This hook pulls an indoor bus plug tight against its duct by swinging under the edge of the duct's casing. Measured from its pivot, an 8 mm journal with 3.5 mm between shoulder and head, the casing's side lies 16 mm inward and the underside of its edge 37 mm below; an 8 mm pin on a draw nut starts 76 mm inward and 9 mm below, and rises up to 19 mm in a straight line, pushing with 500 N. With the pin down the hook must leave the casing free by at least 3 mm, and it must grip before the pin has risen 17 mm; 6,000 are needed a year.

The pin moves up and the toe must move in and up, which a flat bell crank does in one piece. It is blanked from 3 mm S355 in a compound die and zinc plated, with its lower corners rounded to 2 mm for the die.

Open, the toe stands 4 mm clear of the casing. After about 16 mm of pin travel the hook has turned 12°, its toe reaches 5 mm under the edge, and it bears some 18 mm inward of the pivot. The long arm thus gives 500 × 76/18 = 2.1 kN of grip.

That force bends the shank where the toe begins. The shank is 17 mm wide there: 2,100 × 19/(3 × 17²/6) = 276 MPa, and with 41 MPa of direct pull about 320. S235 would yield.

The pin's hole is a slot, 8.3 × 10.3 mm, because the distance from pivot to pin changes by 0.7 mm as the pin rises straight.

The part in build123d (millimetres):

```python
"""Hook."""

from math import atan2, degrees
from build123d import *

LEVER = 3
PIVOT_HOLE = 8.3
HOOK_X = 76
HOOK_Z = 17
NUT_Z = 8


def hook_outline():
    pin = (HOOK_X, NUT_Z - HOOK_Z)
    with BuildSketch() as outline:
        Polygon((-8.5, 10), (-21, -53), (-1, -57), (12, -46), (11, -40), (-1, -39), (6, -9.5), (pin[0], pin[1] - 8.5),
                (pin[0], pin[1] + 8.5), align=None)
        fillet(outline.vertices().sort_by(Axis.Y)[-1], 7)
        fillet([v for v in outline.vertices() if v.Y < -9 and v.X < 20], 2)
        with Locations(pin):
            Circle(10)
            SlotOverall(PIVOT_HOLE + 2, PIVOT_HOLE, rotation=degrees(atan2(pin[1], pin[0])), mode=Mode.SUBTRACT)
        Circle(PIVOT_HOLE / 2, mode=Mode.SUBTRACT)
    return outline.sketch


with BuildPart() as hook:
    extrude(hook_outline(), LEVER / 2, both=True)

result = hook.part
```
